This cover closes the back of a servo motor and comes off whenever the encoder is serviced.

Requirements, measured rearward from its joint face:
- It fits a 55 mm square housing with a 46 mm bore. M3 threads, 6 deep, lie on 40 wide × 44 high.
- A 36 mm encoder stands out of the housing to 3.5, and its leads loop back as far as 9.4. Nothing may touch them.
- The motor may end no more than 30 mm behind this joint.
- Screws go in from behind, with heads below the surface.
- Paper dust must stay out; the body runs near 100 °C.
- No load beyond handling.
- 5,000 a year.

A deep cap with screw wells suits die casting: A380 fills a 3 mm end wall, and only the spigot and screw seats need machining.

The cavity floor is at 11.5, which leaves 2.1 behind the leads, and the whole cover is 14.5 deep. Its bore starts at 41, so the encoder has at least 2.1 of room all round. The sides of the cavity have 2.5° of draft and the outside 1.3°.

The screws sit at the bottom of wells 6.8 wide and 9.2 deep. Short M3 × 10 screws then reach 4.7 into the housing, and the wells remove metal that would otherwise make thick, porous corners. Small cored pockets beside each well do the same from the joint side. Parallel sides would drag on the wells' cores, so the wells have 1.5° of draft, from 6.8 at the mouth to 6.3 at the floor, which still clears the 5.5 screw heads. A 5 mm spigot with an O-ring groove centres the cover and keeps dust out.

The part in build123d (millimetres):

```python
"""Rear cover."""

from math import radians, tan
from build123d import *

FRAME = 55
CORNER_R = 4.5
COVER_AT = 151.5
REAR_AT = 166
COVER_L = REAR_AT - COVER_AT
LEAD_IN, BREAK, CAST_R = 0.5, 0.3, 0.6
SPIGOT_L, SPIGOT_PLAY, WALL = 5, 0.04, 3
SEAL_DEPTH = 1.2
SEAL_WIDTH = 2
SEAL_LAND = 1.5
M3_CLEAR = 3.4
CASE_BORE = 46
SPIGOT_BORE = 41
COVER_DRAFT, COVER_EDGE = 1.3, 1
COVER_SCREWS, COVER_WELL, COVER_SINK, COVER_CORE_DRAFT = (40, 44), 6.8, 9.2, 2.5
WELL_DRAFT = 1.5  # the wells narrow from COVER_WELL at the mouth, to leave their cores
COVER_POCKET, COVER_POCKET_AT = (3.8, 9.5), (46.6, 24)  # cored beside the wells: across and deep, and their pattern


def lean(depth, draft):
    return depth * tan(radians(draft))


def half_section(*points):
    """A turned outline as (radius, z), to be revolved about z."""
    with BuildSketch(Plane.XZ) as outline:
        Polygon(*points, align=None)
    return outline.sketch


def square(z, radius=CORNER_R):
    """The body's section at z."""
    with BuildSketch(Plane.XY.offset(z)) as outline:
        RectangleRounded(FRAME, FRAME, radius)
    return outline.sketch


def spigot(d, root, way):
    """A spigot's outside from its root to its tip, with O-ring groove and lead-in."""
    r, floor = (d - SPIGOT_PLAY) / 2, d / 2 - SEAL_DEPTH
    steps = [(r, 0), (r, SEAL_LAND), (floor, SEAL_LAND), (floor, SEAL_LAND + SEAL_WIDTH), (r, SEAL_LAND + SEAL_WIDTH), (r, SPIGOT_L - LEAD_IN), (r - BREAK, SPIGOT_L)]
    return [(radius, root + way * z) for radius, z in steps]


def cover_cores(over=0):
    """The room round the encoder, and a pocket on each side of each screw's well."""
    floor, (d, deep) = COVER_L - WALL, COVER_POCKET
    with BuildPart() as pocket:
        revolve(half_section((0, -over), (d / 2 + lean(over, COVER_CORE_DRAFT), -over), (d / 2 - lean(deep, COVER_CORE_DRAFT), deep), (0, deep)), Axis.Z)
        fillet(pocket.edges().group_by(Axis.Z)[-1], CAST_R)
    with BuildPart() as cores:
        revolve(half_section((0, -SPIGOT_L), (SPIGOT_BORE / 2, -SPIGOT_L), (SPIGOT_BORE / 2 - lean(floor + SPIGOT_L, COVER_CORE_DRAFT), floor), (0, floor)), Axis.Z)
        fillet(cores.edges().group_by(Axis.Z)[-1], 1.5)
        for pattern in (COVER_POCKET_AT, COVER_POCKET_AT[::-1]):
            with GridLocations(*pattern, 2, 2):
                add(pocket.part)
    return cores.part


with BuildPart() as cover:
    extrude(square(0), COVER_L, taper=COVER_DRAFT)
    fillet(cover.edges().group_by(Axis.Z)[-1], COVER_EDGE)
    revolve(half_section((0, 0), *spigot(CASE_BORE, 0, -1), (0, -SPIGOT_L)), Axis.Z)
    add(cover_cores(), mode=Mode.SUBTRACT)
    # The screws' wells take the lumps out of the corners
    with Locations((0, 0, COVER_L)):
        with GridLocations(*COVER_SCREWS, 2, 2):
            Hole(M3_CLEAR / 2)
            Cone(COVER_WELL / 2 - lean(COVER_SINK, WELL_DRAFT), COVER_WELL / 2, COVER_SINK, align=(Align.CENTER, Align.CENTER, Align.MAX), mode=Mode.SUBTRACT)

result = cover.part
```
